This bed carries a ball-screw axis under a welding table. Sizes are in mm: x from the motor end, y from the centreline, z from the underside.

Two 15 mm profile rails, 516 long, lie at y ±38 and need straight side stops; M4 screws every 60, from x 20 to 500, hold them. The screw runs at z 36. Its nut and housing are 40 wide and reach 24 below it. A bearing support takes M5 screws at x 22 and 35, y ±15, and dowels at x 21 and 54, y 0. End plates at x 0 and 520 take M5 at y ±58, z 18 and dowels at y ±52, z 7. M6 screws at x 185 and 355, y ±54, and 5 mm dowels at x 215 and 325, y 0, fix the bed to a plate below. Two sensors sit on the +y side at x 88 and 482, z 33, with M3 screws ±9.5 in x.

The carriage's edges, out to y ±70, pass over the bed at z 50. It brings 400 N and a roll of 90 N·m. Build 200 a year.

A constant section with rails, screw and sensors along it suggests an extrusion, in 6063-T6, sawn to 520 mm. Milling is then left to the rail seats, the 3 mm shoulders that the rails are pushed against, the trough floor that the bearing support stands on, and the holes.

The section is 140 mm wide. A trough 52 wide with its floor at z 8 gives nut and housing 6 mm at each side and 4 below. The rails sit on shelves at z 22. The roll puts 90 / 0.076 = 1.2 kN on each rail, so the shelves are thick: a hollow under each saves metal but leaves 10 mm above it for the M4 threads.

The M6 screws go down through the outer shelves, beside the rails, in counterbores, so they stay reachable with the rails fitted. The side walls are 5 mm thick and 49 high; they screen the rails and take the sensors' M3 threads. A T-slot runs along each flank. Six spare M3 holes are in the other wall.

CAD program (CadQuery, mm):

```python
"""Long base."""

import cadquery as cq

PITCH = 0.8  # M5
CLEARANCE, COUNTERBORE = 6.6, 11  # M6
DOWEL_IN = 6.5
DOWEL_LEAD_IN = 1
DOWEL_PRESS, DOWEL_SLIP = 4.98, 5.02
MODULE_W = 140
LONG = 520
TROUGH_W, TROUGH_Z, SEAT_Z, WALL_Z, WALL_T = 52, 8, 22, 49, 5
T_SLOT_Z = 7.5
RAIL_Y, RAIL_W, RAIL_PITCH, RAIL_L = 38, 15, 60, LONG - 4  # HGR15 rail
DATUM_Y, DATUM_H = RAIL_Y + RAIL_W / 2, 3  # each rail is pushed against a milled shoulder
MOUNT_Y, MOUNT_SEAT = 54, 12.5
MOUNTS = (185, 355)
MOUNT_DOWELS = (215, 325)
END_SCREWS = [(-58, 18), (58, 18)]
END_DOWELS = [(-52, 7), (52, 7)]
CARRIAGE_L = 126
SUPPORT_DOWELS = [(21, 0), (54, 0)]
SUPPORT_SCREWS = [(a, b) for a in (22, 35) for b in (-15, 15)]
BUFFER_L = 8
STROKE_END = CARRIAGE_L / 2 + BUFFER_L  # the carriage's middle, this far from each end plate
SPARE_HOLES, SPARE_Z = (128, 148, 157, 177, 434, 454), 27
FLAG_W = 22
FLAG_AT = 25  # from the carriage's middle
OVERRUN = 3  # from a sensor's beam to the buffer, which leaves 372 of travel
SENSOR_X, SENSOR_Z, SENSOR_HOLES = STROKE_END + OVERRUN - FLAG_W / 2, 33, (-9.5, 9.5)


def both_sides(half):
    """A closed outline from its right half."""
    return [*half, *[(-a, b) for a, b in half[::-1] if a]]


# The extruded base: a trough for the screw and a shouldered shelf for each rail; side walls and T-slots.
w, t, s = MODULE_W / 2, TROUGH_W / 2, T_SLOT_Z
slot = [(w, s - 2.5), (w - 3, s - 2.5), (w - 3, s - 4), (w - 8, s - 4), (w - 8, s + 4), (w - 3, s + 4), (w - 3, s + 2.5), (w, s + 2.5)]
shelf = [(w - WALL_T, SEAT_Z + DATUM_H), (DATUM_Y, SEAT_Z + DATUM_H), (DATUM_Y, SEAT_Z), (t, SEAT_Z)]
half = [(w, 0), *slot, (w, WALL_Z - 4), (w - 4, WALL_Z), (w - WALL_T, WALL_Z), *shelf, (t, TROUGH_Z)]

part = (
    cq.Workplane("YZ")
    .polyline(both_sides(half))
    .close()
    .pushPoints([(-t - 12.5, 8), (t + 12.5, 8)])
    .rect(15, 8)
    .extrude(LONG)
)

# Rail screws
rail_count = RAIL_L // RAIL_PITCH + (RAIL_L % RAIL_PITCH > 0)
part = (
    part.copyWorkplane(cq.Workplane("XY", origin=(LONG / 2, 0, SEAT_Z)))
    .rarray(RAIL_PITCH, 2 * RAIL_Y, rail_count, 2)
    .hole(4, 10)
)

# Counterbored mounting holes
part = (
    part.copyWorkplane(cq.Workplane("XY", origin=(0, 0, SEAT_Z + DATUM_H)))
    .pushPoints([(u, i * MOUNT_Y) for u in MOUNTS for i in (-1, 1)])
    .cboreHole(CLEARANCE, COUNTERBORE, SEAT_Z + DATUM_H - MOUNT_SEAT)
)

# Reamed holes that slip over dowels, with a lead-in
part = (
    part.faces("<Z")
    .workplane(origin=(0, 0, 0))
    .pushPoints([(u, 0) for u in MOUNT_DOWELS])
    .cskHole(DOWEL_SLIP, DOWEL_SLIP + 2 * DOWEL_LEAD_IN, 90, TROUGH_Z)
)

# Screws and dowels of the support, through the trough's floor
part = part.cut(cq.Workplane("XY").pushPoints(SUPPORT_SCREWS).circle(5 / 2).extrude(TROUGH_Z))
part = part.cut(cq.Workplane("XY").pushPoints(SUPPORT_DOWELS).circle(DOWEL_PRESS / 2).extrude(TROUGH_Z))

# End plates: blind threads, drilled three pitches deeper, and dowel seats
for u, way in ((0, 1), (LONG, -1)):
    end = cq.Workplane("YZ", origin=(u, 0, 0))
    part = (
        part.cut(end.pushPoints(END_SCREWS).circle(5 / 2).extrude(way * 12))
        .cut(end.pushPoints(END_SCREWS).circle((5 - PITCH) / 2).extrude(way * (12 + 3 * PITCH)))
        .cut(end.pushPoints(END_DOWELS).circle(DOWEL_PRESS / 2).extrude(way * (DOWEL_IN + 1)))
    )

# Sensor holes in one wall, spare holes in the other
sensor_places = (SENSOR_X + FLAG_AT, LONG - SENSOR_X + FLAG_AT)
part = part.cut(
    cq.Workplane("XZ", origin=(0, MODULE_W / 2, 0))
    .pushPoints([(u + a, SENSOR_Z) for u in sensor_places for a in SENSOR_HOLES])
    .circle(3 / 2)
    .extrude(WALL_T)
)
part = part.cut(
    cq.Workplane("XZ", origin=(0, -MODULE_W / 2, 0))
    .pushPoints([(u, SPARE_Z) for u in SPARE_HOLES])
    .circle(3 / 2)
    .extrude(-WALL_T)
)

result = part
```
